- Takes the drive low down in a small gearbox and hands it to a pinion higher up on the same axis.
- Datum: underside of its teeth, z 0.
- Driven by 13 teeth of module 0.3, shift 0.35, at 9 mm centres, present from z -0.2 to 1.7; ratio 47:13.
- On its axis stands a fixed tower, 6 mm across, up to z 4.7, topped by a bush flange 4.8 mm across that ends at z 5.0.
- Its pinion has nine teeth of module 0.4, turned down to 4.2 mm across from z 5.0 to 7.0, and full above.
- Room: another gear turns at z 7.2; a third, 6.8 mm across, stands 9 mm away above z 1.7.
- Torque 0.47 N m at stall. Runs in grease.
- 1,500 a year.

The tower stands where a hub would be, so the wheel becomes a bell: teeth at the foot, a sleeve round the tower and a roof that holds the pinion.

The sleeve's 6.5 mm bore clears the tower by 0.25 mm. Outside it is 9 mm, which leaves a 1.25 mm wall and 1.1 mm to the neighbouring gear. The 2 mm roof fills the height from the bush flange to z 7.0. A broached hole with nine tooth spaces, 0.02 mm tight on the tips, grips the pinion and carries the torque.

The toothed rim is 1.5 mm thick, inside the driving pinion's length. Its 47 teeth are shifted by -0.35 to suit the pinion. I turn it from 16MnCr5, broach and hob it, and case-harden it. The bell isn't ground afterwards, so the teeth are cut 0.02 mm thin to allow for some runout.

CAD program (CadQuery, mm):

```python
"""Second wheel."""

import math
import cadquery as cq

CAP_H = 2
MIDDLE_H = 20.7
EDGE = 0.3
THINNING = 0.01  # each tooth is this much thinner, for backlash
THINNING_2 = 0.02


class Gear:
    def __init__(self, module, teeth, shift, tip_d, thinning=THINNING):
        self.module = module
        self.teeth = teeth
        self.shift = shift
        self.tip_d = tip_d
        self.thinning = thinning


WHEEL_2 = Gear(0.3, 47, -0.35, 14.5, THINNING_2)
PINION_2 = Gear(0.4, 9, 0.45, 4.6)
PRESSURE_ANGLE = 20
FACE_1 = 1
FACE_2 = 1.5
FACE_4 = 5.3
GEAR_GAP = 0.2


class Stub:
    def __init__(self, d, pilot_d):
        self.d = d
        self.pilot_d = pilot_d


BELL_D, BELL_BORE, BELL_ROOF = 9, 6.5, 2
STUB_2 = Stub(4.2, 3.2)
PRESS = 0.02  # interference of the wheel on its pinion, on the diameter
FLANGE_T = 0.3
WELL_DEEP = 1.9
Z_MIDDLE = CAP_H
Z_TOP = Z_MIDDLE + MIDDLE_H
Z_DECK = Z_TOP - WELL_DEEP
Z_WHEEL_1 = Z_DECK + FLANGE_T
Z_WHEEL_2 = Z_WHEEL_1 + FACE_1 + GEAR_GAP
Z_OUTPUT = Z_WHEEL_2 + FACE_2 + GEAR_GAP
Z_WHEEL_3 = Z_OUTPUT + FACE_4 + GEAR_GAP
Z_PINION_2 = Z_WHEEL_3 - GEAR_GAP - BELL_ROOF
BELL_H = Z_PINION_2 + BELL_ROOF - Z_WHEEL_2


def polar(radius, degrees):
    return radius * math.cos(math.radians(degrees)), radius * math.sin(math.radians(degrees))


def root_d(gear):
    return gear.module * (gear.teeth - 2.5 + 2 * gear.shift)


def flank(gear, inner_d, outer_d):
    """Radius and half the tooth's angle at the foot, the middle and the end of the involute."""
    pressure = math.radians(PRESSURE_ANGLE)
    base_r = gear.module * gear.teeth / 2 * math.cos(pressure)
    involute = lambda a: math.tan(a) - a
    at_base = (math.pi / 2 + 2 * gear.shift * math.tan(pressure) - gear.thinning / gear.module) / gear.teeth + involute(pressure)
    return [(r, math.degrees(at_base - involute(math.acos(min(1, base_r / r)))))
            for r in (inner_d / 2, (inner_d + outer_d) / 4, outer_d / 2)]


def toothed(gear, stub=None):
    """Involute teeth with round roots, the first one on +x. With a stub: the hole that takes its turned-down teeth, tight on their tips."""
    foot_d, outer_d = (stub.pilot_d, stub.d - PRESS) if stub else (root_d(gear) + gear.module, gear.tip_d)
    pitch = 360 / gear.teeth
    (foot_r, foot), (middle_r, middle), (tip_r, tip) = flank(gear, foot_d, outer_d)
    root_r = foot_r if stub else root_d(gear) / 2
    outline = cq.Workplane("XY").moveTo(*polar(foot_r, -foot))
    for k in range(gear.teeth):
        turn = k * pitch
        outline = (
            outline
            .threePointArc(polar(middle_r, turn - middle), polar(tip_r, turn - tip))
            .threePointArc(polar(tip_r, turn), polar(tip_r, turn + tip))
            .threePointArc(polar(middle_r, turn + middle), polar(foot_r, turn + foot))
            .threePointArc(polar(root_r, turn + pitch / 2), polar(foot_r, turn + pitch - foot))
        )
    return outline.close()


bell = cq.Workplane("XY").circle(BELL_D / 2).extrude(BELL_H).faces(">Z").edges().chamfer(EDGE)
bore = cq.Workplane("XY").circle(BELL_BORE / 2).extrude(BELL_H - BELL_ROOF)

wheel = (
    toothed(WHEEL_2).extrude(FACE_2)
    .union(bell)
    .cut(bore)
    .cut(toothed(PINION_2, stub=STUB_2).extrude(BELL_H))
)

result = wheel
```
